The smallest gear in a wheel hub drives three planets and slides on the end of a splined shaft. Heights run outward from its inboard face.
- Planets: 33 teeth, module 1, 20°, on a 25.5 mm radius, at 0.1 to 8.6 mm.
- Shaft: involute spline of 18 teeth, module 0.5, 25°, 10 mm over the tips and 7.75 mm at the roots, ending at 10.9 mm. Its teeth are cut 0.05 mm thin on the pitch circle, which gives the spline its play.
- Bronze thrust washers, 12 × 18 mm, face it at −0.2 mm and at 12.3 mm. They alone hold it axially.
- It must be free to centre itself between the planets.
- 1.6 Nm, peak 4.8 Nm, up to 3,000 rpm in both directions.
- Greased for life, 400 a year.

An orbit of 25.5 mm with 33-tooth planets leaves 18 teeth for the sun, 20 mm over the tips. The teeth are 9 mm long and cover the planets' full width. Beyond them a plain hub reaches the outer washer, for 12.2 mm in all. The hub is 15 mm across, below the 15.5 mm tooth roots, so the hob runs out over it.

The bore carries the matching spline, broached right through. It opens at 8.4 mm, clear of the shaft's root fillets, and leaves 2.6 mm of metal under the gear teeth. No other seat guides the sun, so it can shift a little and share the load.

At peak each planet takes 4.8 / (3 × 0.009) = 178 N. These teeth meet three planets in every turn relative to the carrier, so the gear is case-hardened 16MnCr5. The two thrust faces are ground, since they rub on bronze.

CAD program (CadQuery, mm):

```python
"""Input sun."""

import math
import cadquery as cq

TYRE_W = 45
X_TYRE = 46
MODULE, PRESSURE, BACKLASH, PLANETS = 1, 20, 0.05, 3  # backlash of each gear
INPUT_SUN_TEETH = 18
TOOTH_BREAK = 0.3
END_PLAY = 0.1
SUN_WASHER = (12, 18, 1)
SPLINE_MODULE, SPLINE_TEETH, SPLINE_PRESSURE, SPLINE_BORE, SPLINE_ROOT = 0.5, 18, 25, 8.4, 10.3  # involute spline, its bore clear of the shaft's root fillets
PLANET_ANGLES = [90 + 360 * k / PLANETS for k in range(PLANETS)]
CASE_W = 46
X_CASE = X_TYRE - (CASE_W - TYRE_W) / 2
RING_FLANGE_T = 3
RING_SUNK = 2.5
X_RING = X_CASE + CASE_W - RING_SUNK
COVER_ROOM_H = 12.7
THRUST_SUNK = 0.7
X_COVER = X_RING + RING_FLANGE_T
X_OUTPUT_SUN, OUTPUT_SUN_L = 65, 26.4
SUN_WASHER_SUNK = 0.5
X_SUN_WASHER = X_OUTPUT_SUN + OUTPUT_SUN_L - SUN_WASHER_SUNK
X_INPUT_SUN = X_SUN_WASHER + SUN_WASHER[2] + 2 * END_PLAY
INPUT_SUN_W, INPUT_SUN_HUB_D = 9, 15
X_THRUST_WASHER = X_COVER + COVER_ROOM_H + THRUST_SUNK - SUN_WASHER[2]
INPUT_SUN_L = X_THRUST_WASHER - END_PLAY - X_INPUT_SUN


def around(radius, angles):
    return [(radius * math.cos(math.radians(a)), radius * math.sin(math.radians(a))) for a in angles]


def bevelled(section):
    """The corners (diameter, z) of a half section, with its chamfers laid out."""
    corners = []
    for k, (d, z, *size) in enumerate(section):
        if not size:
            corners.append((d, z))
            continue
        for other in (section[k - 1], section[(k + 1) % len(section)]):
            share = size[0] / math.hypot((other[0] - d) / 2, other[1] - z)
            corners.append((d + (other[0] - d) * share, z + (other[1] - z) * share))
    return corners


def half_section(section):
    return cq.Workplane("XZ").polyline([(d / 2, z) for d, z in bevelled(section)]).close()


def involute_teeth(teeth, module, pressure, root_d, tip_d, thicker, turn=0):
    """For each tooth, the points of its rising and its falling flank. The first tooth points along turn; thicker is measured on the pitch circle."""
    pitch_r = module * teeth / 2
    base_r = pitch_r * math.cos(math.radians(pressure))
    roll = lambda r: math.tan(a := math.acos(min(base_r / r, 1))) - a
    half = lambda r: math.degrees((math.pi * module / 2 + thicker) / (2 * pitch_r) + roll(pitch_r) - roll(r))
    radii = [(root_d + (tip_d - root_d) * k / 4) / 2 for k in range(5)]
    flank = lambda middle, side: [around(r, [middle + side * half(r)])[0] for r in radii]
    return [(flank(turn + 360 * k / teeth, -1), flank(turn + 360 * k / teeth, 1)[::-1]) for k in range(teeth)]


def arc_middle(start, end):
    """The point halfway along the arc about the origin."""
    angle = math.degrees(math.atan2(start[1] + end[1], start[0] + end[0]))
    return around(math.hypot(*start), [angle])[0]


def toothed(flanks):
    outline = cq.Workplane("XY")
    for (rising, falling), (following, _) in zip(flanks, flanks[1:] + flanks[:1]):
        outline = (
            outline.spline(rising)
            .threePointArc(arc_middle(rising[-1], falling[0]), falling[0])
            .spline(falling)
            .threePointArc(arc_middle(falling[-1], following[0]), following[0])
        )
    return outline.close()


def tip_d(teeth):
    return MODULE * (teeth + 2)


def spur(teeth):
    """The outline that the hob leaves; the blank gives the tips."""
    return toothed(involute_teeth(teeth, MODULE, PRESSURE, MODULE * (teeth - 2.5), tip_d(teeth) + 0.2, -BACKLASH))


SPLINE_GAPS = involute_teeth(SPLINE_TEETH, SPLINE_MODULE, SPLINE_PRESSURE, SPLINE_BORE - 0.2, SPLINE_ROOT, 0, -PLANET_ANGLES[0])
INPUT_SUN_SECTION = [
    (SPLINE_BORE, 0, TOOTH_BREAK), (tip_d(INPUT_SUN_TEETH), 0, TOOTH_BREAK), (tip_d(INPUT_SUN_TEETH), INPUT_SUN_W, TOOTH_BREAK), (INPUT_SUN_HUB_D, INPUT_SUN_W),
    (INPUT_SUN_HUB_D, INPUT_SUN_L, TOOTH_BREAK), (SPLINE_BORE, INPUT_SUN_L)]

sun = (
    half_section(INPUT_SUN_SECTION)
    .revolve(360, (0, 0, 0), (0, 1, 0))
    .intersect(spur(INPUT_SUN_TEETH).extrude(INPUT_SUN_L))
    .cut(toothed(SPLINE_GAPS).extrude(INPUT_SUN_L))
)

result = sun
```
